- Drives the carriage of a small positioning axis: 450 N either way, 0.4 N m, up to 6,000 rpm.
- Datum: the inner face of the fixed bearing pair. Plus is toward the motor.
- Fixed pair: 6 bore, 0 to +12, then a 3 mm spacer and a 5 mm locknut, M6 x 0.75.
- Coupling: 5 bore, on an h6 journal from +20.6. The motor's shaft ends at +34.1.
- Support bearing: 5 bore, 4 wide, -202.4 to -206.4, kept on by a DIN 471 circlip. The tip must stay short of -209.
- Nut: 1.5 mm balls on an 8.2 circle, 5 mm lead, right hand. The screw is wound into it support end first.
- Rubber wipers sweep -9.5 to -192.9 on an 8 mm surface.
- A spanner must hold the screw near the support end while the locknut is tightened.
- No thread grinder is available.
- 3,000 a year.

Without a thread grinder the groove is hard-turned in ground, hardened 8 mm bar and then lapped. It is a gothic arch of 0.82 radius, which touches the 1.5 ball on both flanks, and it leaves a 6.65 root. Over about 204 mm between bearings that buckles at about 4,800 N (π²EI/L²).

The groove runs out into a 6.4 neck at each end. The necks lie below the root, so the tool leaves cleanly and the support end passes under the nut's balls. The 8 mm land between them is 187.5 long and covers the wipers' whole sweep.

An 8 mm collar, 2 wide, is the shoulder for the fixed pair. The journal steps from 6 to 5 at +20.6 for the coupling, and ends at +29.6, 4.5 short of the motor's shaft. Two flats, 5.5 across, are milled on the neck at the support end. Both journals are ground between centres.

CAD program (CadQuery, mm):

```python
"""Ball screw, along x, with plus toward the motor. The brief's datum is at x = 199.4 (FIXED_X)."""

import cadquery as cq
from math import radians, sqrt, tan

RAIL_L = 200
SCREW_D = 8
LEAD = 5
PITCH_R = 4.1
TURNS = 2.5
GROOVE_R, GROOVE_FLANK = 0.82, 0.76  # the gothic arch in a plane through the axis, where the lead widens it
TRACK_X = TURNS * LEAD / 2
CARRIAGE_X = 100
CHAMFER = 0.4
FIXED, SUPPORT = (6, 17, 6), (5, 13, 4)  # bore, outside, width: a pair of 706 at 40 degrees, 2900 N of static thrust by ISO 76, and one 695
PROUD = 0.6
FIXED_X = RAIL_L - PROUD
SUPPORT_X = -7
TIP_X = -9
LAND_X = 4.5
LAND_END = 192
COLLAR_X = 197.4
DRIVE_X = 220
DRIVE_END = 229
GROOVE_START = (CARRIAGE_X - TRACK_X) % LEAD - LEAD
NECK_D, DRIVE_D, CENTRE_DEPTH = 6.4, 5, 1.5  # DRIVE_D is for a coupling 19 x 26, which is clamped to the motor's shaft first
NECK_FLATS, FLATS_X, FLATS_CUTTER = 5.5, (-1.5, 2.5), 3  # a spanner holds the screw here against the locknut
CLIP_GROOVE = 4.8
CLIP_SLOT = 0.7


def slope(angle):
    return tan(radians(angle))


def gothic_arch(flank, radius):
    """Four arcs round a ball: they touch it at 45 degrees, flank from its centre, and leave it no play."""
    shift = (radius - flank) / sqrt(2)
    tip = sqrt(radius**2 - shift**2) - shift
    return (
        cq.Workplane("XZ", origin=(PITCH_R, 0, 0))
        .moveTo(tip, 0)
        .radiusArc((0, -tip), radius)
        .radiusArc((-tip, 0), radius)
        .radiusArc((0, tip), radius)
        .radiusArc((tip, 0), radius)
        .close()
    )


def ball_groove(start, turns):
    """Turns of the right-hand groove about the x axis, which crosses +y at start."""
    path = cq.Wire.makeHelix(LEAD, LEAD, PITCH_R)
    turn = gothic_arch(GROOVE_FLANK, GROOVE_R).sweep(path, isFrenet=True).solids().val()
    return [
        turn.moved(cq.Location(cq.Plane(origin=(start + i * LEAD, 0, 0), xDir=(0, 1, 0), normal=(1, 0, 0))))
        for i in range(turns)
    ]


centre_r = CENTRE_DEPTH * slope(30)  # 60 degree centre holes
profile = [
    (TIP_X + CENTRE_DEPTH, 0),
    (TIP_X, centre_r),
    (TIP_X, SUPPORT[0] / 2 - CHAMFER),
    (TIP_X + CHAMFER, SUPPORT[0] / 2),
    (SUPPORT_X - CLIP_SLOT, SUPPORT[0] / 2),
    (SUPPORT_X - CLIP_SLOT, CLIP_GROOVE / 2),
    (SUPPORT_X, CLIP_GROOVE / 2),
    (SUPPORT_X, SUPPORT[0] / 2),
    (SUPPORT_X + SUPPORT[2], SUPPORT[0] / 2),
    (SUPPORT_X + SUPPORT[2], NECK_D / 2),
    (LAND_X, NECK_D / 2),
    (LAND_X, SCREW_D / 2 - CHAMFER),
    (LAND_X + CHAMFER, SCREW_D / 2),
    (LAND_END, SCREW_D / 2),
    (LAND_END, NECK_D / 2),
    (COLLAR_X, NECK_D / 2),
    (COLLAR_X, SCREW_D / 2),
    (FIXED_X, SCREW_D / 2),
    (FIXED_X, FIXED[0] / 2),
    (DRIVE_X - CHAMFER, FIXED[0] / 2),
    (DRIVE_X, FIXED[0] / 2 - CHAMFER),
    (DRIVE_X, DRIVE_D / 2),
    (DRIVE_END - CHAMFER, DRIVE_D / 2),
    (DRIVE_END, DRIVE_D / 2 - CHAMFER),
    (DRIVE_END, centre_r),
    (DRIVE_END - CENTRE_DEPTH, 0),
]
screw = cq.Workplane("XY").polyline(profile).close().revolve(360, (0, 0, 0), (1, 0, 0))

flats = (
    cq.Workplane("XY", origin=(sum(FLATS_X) / 2, 0, 0))
    .rarray(1, NECK_FLATS + FLATS_CUTTER, 1, 2)
    .slot2D(FLATS_X[1] - FLATS_X[0] + FLATS_CUTTER, FLATS_CUTTER)
    .extrude(NECK_D, both=True)
)
grooves = ball_groove(GROOVE_START, int((LAND_END - GROOVE_START) / LEAD) + 1)

result = screw.cut(flats).cut(cq.Workplane("XY").newObject(grooves))
```
